Two monitors hang in front of a robot's steel tower, one bracket at each side. Yours is at x > 0; the other is its mirror image. Coordinates are y (front negative) and height z from the floor.

**Tower:** a side face at x = 101.5, with a 1 mm shim on it. M5 cap screws, heads 8.5 mm, stand out at y = 35, z = 640 and 930; M4 threads lie 22 mm above and below each.

**Cover between:** openings at x = 100 to 110, z = 598 to 689 and 888 to 979.

**Monitor backs, M4:** lower one leaning 5°, x = 50, at (−231, 654) and (−240, 554); upper one leaning 25°, x = 37.5, at (−170, 1,004) and (−138, 1,072).

The fitter offers up both screens as one unit from the front and needs both hands for it. Your side carries 50 N of screens, and at worst a visitor's 150 N on the upper screen's top edge, at z = 1,212. 150 a year.

One sheet can set both leans at once, so the angle between the screens comes from the laser and not from the fitter. I use 5 mm 5052-H32, which bends well at a 7.5 mm inside radius, and powder coat it.

An upright web stands at x = 102.5, against the shim. Two flanges fold inward from its front edge, one at 5° and one at 25°, each with two 4.5 mm holes for its monitor.

A 40 mm die needs about 28 mm of web, measured from the flange's front face, so the blank has at least 30 mm along both folds. At the foot of the lower flange the web keeps those 30 mm; a taper to 26.5 mm would be 1.5 mm short. At the top of the upper flange the cover stands close behind, and the finished web can be only 19.5 mm deep, 8.5 mm too little to fold. There the blank is cut 10.5 mm wider, and this wedge, 56 mm long, is sawn off after folding, before the powder coat.

Two tongues, 70 mm high, reach back through the cover. Each has a hooked slot 9 mm wide: the screw head enters at the flared rear end, then the spine drops 7 mm and hangs. The fitter can let go and put in the M4 screws.

The web is weakest just under the upper flange, where it is 25 mm deep. There 150 N × 220 mm = 33 N m on 5 × 25²/6 = 520 mm³ gives 63 MPa, a third of the yield. The flanges remain to be tested.

The part in FreeCAD (millimetres):

```python
"""Right screen spine."""

import math

import FreeCAD as App
import Part
from FreeCAD import Vector

SIDES = (-1, 1)
CLEAR = {2.2: 2.7, 3: 3.4, 4: 4.5, 5: 5.5, 6: 6.6}  # clearance holes
PLATE = 4  # the tower's side plates


def grid(dx, dy, x=0, y=0):
    """The corners of a rectangle about x, y."""
    return [(x + u * dx / 2, y + v * dy / 2) for u in SIDES for v in SIDES]


def polar(r, angle):
    return r * math.cos(math.radians(angle)), r * math.sin(math.radians(angle))


def tan(angle):
    return math.tan(math.radians(angle))


TUBE = 25
FRAME_X = 85
CHEEK_X = FRAME_X + TUBE / 2 + PLATE
GUIDE_Y, HOOK_W, HOOK_DROP = 35, 9, 7  # the spines hook over the heads of M5 cap screws
CHEEK_H, CHEEKS, CHEEK_HOLES = 70, (640, 930), [(GUIDE_Y, -22), (GUIDE_Y, 22)]
SPINE_T, SPINE_BEND, SHIM_T = 5, 7.5, 1  # shims of 0.5 to 1.5 are chosen to suit the welded frame
SPINE_X = CHEEK_X + SHIM_T
KNEE = Vector(0, -241, 931.5)
LOWER_LEAN, CHEST_LEAN = 5, 25
LOWER = App.Placement(KNEE, App.Rotation(Vector(1, 0, 0), 90 - LOWER_LEAN))
CHEST = App.Placement(KNEE + Vector(0, 0.2, 0.8), App.Rotation(Vector(1, 0, 0), 90 - CHEST_LEAN))
HOUSING_D = 34
LOWER_L = 652
LOWER_MID = -LOWER_L / 2
CHEST_MID = 191
LOWER_VESA = grid(100, 100, 0, LOWER_MID)  # VESA 100, M4
CHEST_VESA = grid(75, 75, 0, CHEST_MID - 58)  # VESA 75, M4

SPINE_SCREWS = [(y, level + z) for level in CHEEKS for y, z in CHEEK_HOLES]
SPINE_FLANGES = [(LOWER, LOWER_VESA), (CHEST, CHEST_VESA)]


def make_right_screen_spine():
    """Ties both monitors together, and reaches back through the cover to the tower's side face, where it drops over two M5 cap screws."""
    edge, margin = -HOUSING_D - SPINE_T - SPINE_BEND, 10
    through = Vector(SPINE_T, 0, 0)

    def at(y, z):
        return Vector(SPINE_X, y, z)

    def on(plane, y, z):
        return plane.multVec(at(y, z))

    low, high = LOWER_VESA[0][1] - margin, CHEST_VESA[1][1] + margin
    tongues = [[at(root, z + CHEEK_H / 2), at(50, z + CHEEK_H / 2), at(50, z - CHEEK_H / 2), at(root - 12, z - CHEEK_H / 2)] for z, root in zip(CHEEKS[::-1], (-142, -188))]

    # about the guide screw, with a flared way in
    r = HOOK_W / 2
    u, v = polar(r, 225)
    flank = [(8, r), (16, r + 3)]
    mouth = Part.makePolygon([
        at(0, -HOOK_DROP - r),
        *[at(y, -HOOK_DROP - z) for y, z in flank],
        *[at(y, z - HOOK_DROP) for y, z in flank[::-1]],
        at(r, r - HOOK_DROP),
        at(r, 0),
    ])
    hook = Part.Face(Part.Wire([
        Part.Arc(at(r, 0), at(0, r), at(-r, 0)).toShape(),
        Part.makeLine(at(-r, 0), at(-r, -HOOK_DROP)),
        Part.Arc(at(-r, -HOOK_DROP), at(u, v - HOOK_DROP), at(0, -HOOK_DROP - r)).toShape(),
        *mouth.Edges,
    ])).extrude(through)

    outline = [
        on(LOWER, low, edge), on(LOWER, edge * tan((CHEST_LEAN - LOWER_LEAN) / 2), edge),
        on(CHEST, high, edge), on(CHEST, high, edge - 7), on(CHEST, 100, edge - 22),
        *tongues[0], on(LOWER, -80, edge - 26), *tongues[1], on(LOWER, low, edge - 17.5),
    ]  # the die needs the foot's depth; at the top the blank is 10.5 wider, and sawn to this edge after folding
    web = Part.Face(Part.makePolygon(outline + outline[:1])).extrude(through)
    tips = [e for e in web.Edges if e.CenterOfMass.y > 0 and abs(e.Length - SPINE_T) < 1e-4]
    web = web.makeFillet(8, tips)

    cuts = [hook.translated(Vector(0, GUIDE_Y, z)) for z in CHEEKS]
    for d, spots in [(CLEAR[4], SPINE_SCREWS), (40, [(-5, z) for z in CHEEKS])]:
        cuts += [Part.makeCylinder(d / 2, SPINE_T, at(y, z), Vector(1, 0, 0)) for y, z in spots]
    web = web.cut(cuts)

    flanges = []
    bend_x = SPINE_X - SPINE_BEND
    inside, outside = SPINE_BEND, SPINE_BEND + SPINE_T
    for plane, holes in SPINE_FLANGES:
        (x, first), (_, last) = holes[2:]

        def p(px, pz):
            return Vector(px, first - margin, pz)

        def bend(radius, start, end):
            points = []
            for angle in (start, 45, end):
                dx, dz = polar(radius, angle)
                points.append(p(bend_x + dx, edge + dz))
            return Part.Arc(*points).toShape()

        section = Part.Wire([
            Part.makeLine(p(x - margin, -HOUSING_D), p(bend_x, -HOUSING_D)),
            bend(outside, 90, 0),
            *Part.makePolygon([
                p(SPINE_X + SPINE_T, edge), p(SPINE_X + SPINE_T, edge - 2),
                p(SPINE_X, edge - 2), p(SPINE_X, edge),
            ]).Edges,
            bend(inside, 0, 90),
            *Part.makePolygon([
                p(bend_x, -HOUSING_D - SPINE_T), p(x - margin, -HOUSING_D - SPINE_T),
                p(x - margin, -HOUSING_D),
            ]).Edges,
        ])
        flange = Part.Face(section).extrude(Vector(0, last - first + 2 * margin, 0))
        flange = flange.cut([Part.makeCylinder(CLEAR[4] / 2, SPINE_T, Vector(hx, hy, -HOUSING_D - SPINE_T)) for hx, hy in holes[2:]])
        flanges.append(flange.transformed(plane.toMatrix()))
    return web.fuse(flanges).removeSplitter()


result = make_right_screen_spine()
Part.show(result)
```
